- Roof of a 5 inch FPV quadcopter. A 225 g battery lies on it and loads it with up to 25 N.
- Datum: x from the centreline, y towards the tail, mm.
- Two 20 mm straps pass under it and round the battery, centred at y -27 and y 25.
- It rests on posts with M3 threads at (±11.5, -55), (±11.5, -5) and (±11.5, 45), and on two camera side plates with M3 at (±13.8, -77.5).
- A soft camera foot lies ahead of y -51, and the four M3 screws there pass down through it, with their heads on top. Behind it, nothing may stand up under the battery.
- A USB socket, 8.9 x 3.3, rises through it at (0, -56.6). Its board hangs from M2 screws at (±7.2, -63.5), which must be flush.
- Room: x ±16.4, front stop at y -81.9. A tail housing juts in, 9.6 wide at y 45.3 and 17.4 wide at y 49.3, where its front wall runs out to x ±15.7.
- Bare circuit boards lie below.
- 3,000 a year, at low cost.

The battery's 25 N sets the thickness. On the 50 mm span between posts it gives 312 N mm. A 2.5 mm plate, 26 mm wide at its waist, sees about 15 MPa there, even with the shallow recesses taken off.

Phenolic laminate bears that several times over, costs little and insulates the boards below. Routing needs no mould or die and cuts outline, slot and recesses in one clamping.

Each side has two waists, to x 14.7 in front and 13 behind. Their straight floors are just over 20 mm long, so the straps sit in them and cannot creep. The four rear M3 holes and the two M2 holes are countersunk from above. The four front holes stay plain, because their screws' heads lie on top of the camera foot. The USB slot leaves 0.2 mm all round, and a notch in the rear edge clears the tail housing. Four recesses, 1.2 mm deep, lie along the middle.

The model, in CadQuery:

```python
"""Top plate."""

import math
import cadquery as cq

PLATE_T = 2.5
DECK_HALF = 16
M3_CLEAR = 3.2
M3_SINK = 6.7
M2_CLEAR = 2.2
M2_SINK = 4.5
POST_X = 11.5
FRONT_POST_Y, MIDDLE_POST_Y, REAR_POST_Y = -55, -5, 45
DECK_FRONT, DECK_REAR = -81.7, 48.8
DECK_NOTCH = [(5, 45), (8.8, DECK_REAR)]
RELIEF_DEPTH = 1.2
RELIEF_R = 0.8
DECK_RELIEFS = [[(-2.6, 22.6), (3, 18), (3, 13.2), (-2.6, 17.8)], [(-2.6, 16.6), (3, 12), (3, 8), (-2.6, 12.6)], [(-2.6, 11.4), (3, 6.8), (3, 2.4), (-2.6, 7)],
                [(-5, -18), (3, -7.4), (3, -14), (4.1, -15.5), (4.1, -32.4), (-5, -26.4)]]
CHEEK_X = 13.8
CHEEK_TOP_SCREW_Y = -77.5
USB_Y = -56.6
USB_W = 8.9
USB_T = 3.3
USB_SCREW = (7.2, -63.5)


def neighbours(corners):
    """Each corner, with the directions to the one before and the one after."""
    points = [cq.Vector(*c[:2]) for c in corners]
    return [(c, p, (points[k - 1] - p).normalized(), (points[(k + 1) % len(points)] - p).normalized()) for k, (c, p) in enumerate(zip(corners, points))]


def outline(plane, corners, radius=None):
    """A closed wire with straight sides. A corner (x, y, r) is rounded by r, the others by radius."""
    wire = plane
    for k, (corner, p, back, on) in enumerate(neighbours(corners)):
        r, half = corner[2] if len(corner) > 2 else radius, back.getAngle(on) / 2
        reach = r / math.tan(half)
        start, end = p + back * reach, p + on * reach
        middle = p + (back + on).normalized() * (r / math.sin(half) - r)
        wire = wire.lineTo(start.x, start.y) if k else wire.moveTo(start.x, start.y)
        wire = wire.threePointArc((middle.x, middle.y), (end.x, end.y))
    return wire.close()


def mirrored(half):
    """A whole outline from its half at x >= 0."""
    return half + [(-c[0], *c[1:]) for c in half[::-1] if c[0]]


def pair(x, y):
    return [(x, y), (-x, y)]


FRONT_POSTS, MIDDLE_POSTS, REAR_POSTS = (pair(POST_X, y) for y in (FRONT_POST_Y, MIDDLE_POST_Y, REAR_POST_Y))
MOUNT_SCREWS = FRONT_POSTS + pair(CHEEK_X, CHEEK_TOP_SCREW_Y)

half = [(DECK_HALF + 0.3, DECK_FRONT, 1), (DECK_HALF + 0.3, -54, 2), (DECK_HALF, -40, 2), (14.7, -38, 2), (14.7, -16.5, 2), (DECK_HALF, -14.5, 2), (DECK_HALF, 5, 3), (13, 14, 4), (13, 36.5, 4),
        (DECK_HALF, 42, 3), (DECK_HALF, DECK_REAR, 2), (*DECK_NOTCH[1], 1.5), (*DECK_NOTCH[0], 1.5)]
part = (
    outline(cq.Workplane("XY"), mirrored(half))
    .moveTo(0, USB_Y)
    .slot2D(USB_W + 0.4, USB_T + 0.4)
    .extrude(PLATE_T)
)
for corners in DECK_RELIEFS:
    part = part.cut(outline(cq.Workplane("XY", origin=(0, 0, PLATE_T)), corners, RELIEF_R).extrude(-RELIEF_DEPTH))

result = (
    part.faces(">Z")
    .workplane(origin=(0, 0, PLATE_T))
    .pushPoints(MOUNT_SCREWS)
    .hole(M3_CLEAR)
    .pushPoints(MIDDLE_POSTS + REAR_POSTS)
    .cskHole(M3_CLEAR, M3_SINK, 90)
    .pushPoints(pair(*USB_SCREW))
    .cskHole(M2_CLEAR, M2_SINK, 90)
)
```
